Twelve magnets spin round the outside of a small motor's stator. They need a part that carries them and closes their magnetic circuit.

Measure downwards from the shoulder under the bell cap's 9 mm rim. The cap's spigot, 8.21 to 8.22 mm across, reaches 2.0 mm down. The magnets lie from 1.6 to 4.4 mm, with their backs at 8.16 mm diameter for a thin glue line. They are 1.5 mm wide, alternate in polarity and give about 1 T at their faces. Balancing putty needs a little room inside, beyond their lower ends. A fixed lead sleeve passes at 5.2 mm.

Top speed is 65,000 rpm, where each magnet pulls outwards with 3.5 N. Keep the mass down, because it all sits at the largest radius. Use is indoors. Annual need: 40,000.

The circuit needs a magnetic metal, so this is a plain ring of mild steel S235, bored and turned from thick tube in one chucking to keep it concentric. It is blackened outside; the bore stays bare for fit and glue.

Flux sets the wall. Half of each magnet's flux goes each way round: 1 T x 0.75 mm through 0.4 mm of steel is about 1.9 T, close to saturation. More wall would add mass where it counts most. With an 8.2 mm bore, the outside is then 9.0 mm, level with the cap.

Spin adds only about 13 MPa of hoop stress, magnets included. The press fit is harsher. With an H6 bore the interference is 0.001 to 0.020 mm, so the tightest pair can stretch the ring by up to 0.24 per cent. It yields a little there and keeps its grip.

At 4.7 mm long, it leaves 0.3 mm for putty below the magnets and 0.5 mm above the sleeve.

The part in OpenSCAD (millimetres):

```openscad
// Rotor ring. Its lower end stands on z = 0; the cap's shoulder meets its upper end, at z = 4.7.

$fn = 96;

BELL_D = 9;
BELL_TOP = 8.6;
BELL_LOW = 3;
CAP_RIM = 0.9;
RING_BORE = 8.2;
RING_LENGTH = BELL_TOP - CAP_RIM - BELL_LOW;

module ring() {
    linear_extrude(height = RING_LENGTH)
        difference() {
            circle(d = BELL_D);
            circle(d = RING_BORE);
        }
}

ring();
```
